A drone motor needs its shaft. Heights are from the motor's mounting face, and nothing may reach below 0.

Two ball bearings with 4 mm bores sit at 2.5 to 6.5 and 10.5 to 14.5. On the upper one lies an O-ring, 1 mm thick, which must be squeezed by about a fifth to take out end play. The rotor's aluminium top has a 5.00 mm bore from 16.2 to 19.5 and must never slip on the shaft. A trade propeller, 5 mm bore and 6.5 mm high, sits at 19.5 under a 5.5 mm high M5 nut.

Thrust pulls the shaft up with 15 N. The rotor's top drives the propeller by its face, so the shaft's hard cases are crashes. Users pull the rotor by hand to clean it, after undoing one thing from below with a small key. Dust and wet grass are normal. 1,200 a year.

Crash bending and wear ask for a hard shaft, and wet grass for a stainless one. I turn it from 420 steel, harden and temper it, and grind journal and seat last.

The journal is 3.99 mm, 0.01 mm under the bearings' bore. It slides out by hand, and the O-ring can move the upper inner ring to preload the pair. A 5.8 mm collar starts at 15.3, which leaves the O-ring 0.8 mm, a 20% squeeze.

Above the collar a 5.03 mm seat is pressed into the rotor's top. From 19.5 the shaft is 4.98 mm, so it centres the propeller and carries the M5 thread. It ends at 32.0, 0.5 mm beyond the nut.

The lower end is flush with the bearing at 2.5 and tapped M2.5, 5.5 mm deep, for a screw and washer that take the thrust. There 7.6 mm² of steel sees 2 MPa. A 2.05 mm bore right through saves about 0.7 g and costs the journal only 7% of its bending strength.

CAD program (OpenSCAD, mm):

```openscad
// Shaft.

$fn = 96;
eps = 0.01;

BEARING_Z = [2.5, 10.5];
BELL_ROOF = 16.2;
BELL_TOP = 19.5;
PRESS = 0.03;
PROP_SEAT = 4.98;
SHAFT_D = 5;
COLLAR_D = 5.8;
COLLAR_Z = 15.3;
SHAFT_TOP = 32;
BEARING_BORE = 4;
JOURNAL_PLAY = 0.01;  // the journal slides through both bearings, so the O-ring can preload them and the bell pulls off by hand
JOURNAL_D = BEARING_BORE - JOURNAL_PLAY;  // ground h5
SHAFT_HOLLOW = 2.05;  // bored through
SHAFT_TAP = [2.5, 5.5];  // M2.5 and its depth

journal = JOURNAL_D / 2;
collar = COLLAR_D / 2;
seat = (SHAFT_D + PRESS) / 2;
prop = PROP_SEAT / 2;
foot = BEARING_Z[0];

// A half section (radius, z), to be revolved about z.
module profile() {
    polygon([
        [0, foot],
        [journal - 0.3, foot],
        [journal, foot + 0.3],
        [journal, COLLAR_Z],
        [collar, COLLAR_Z],
        [collar, BELL_ROOF],
        [seat, BELL_ROOF],
        [seat, BELL_TOP - 0.3],
        [prop, BELL_TOP],
        [prop, SHAFT_TOP - 0.5],
        [prop - 0.5, SHAFT_TOP],
        [0, SHAFT_TOP]
    ]);
}

module shaft() {
    difference() {
        rotate_extrude() profile();
        translate([0, 0, foot - 1])
            cylinder(d = SHAFT_HOLLOW, h = SHAFT_TOP - foot + 2);
        translate([0, 0, foot - eps])
            cylinder(d = SHAFT_TAP[0], h = SHAFT_TAP[1] + eps);
    }
}

shaft();
```
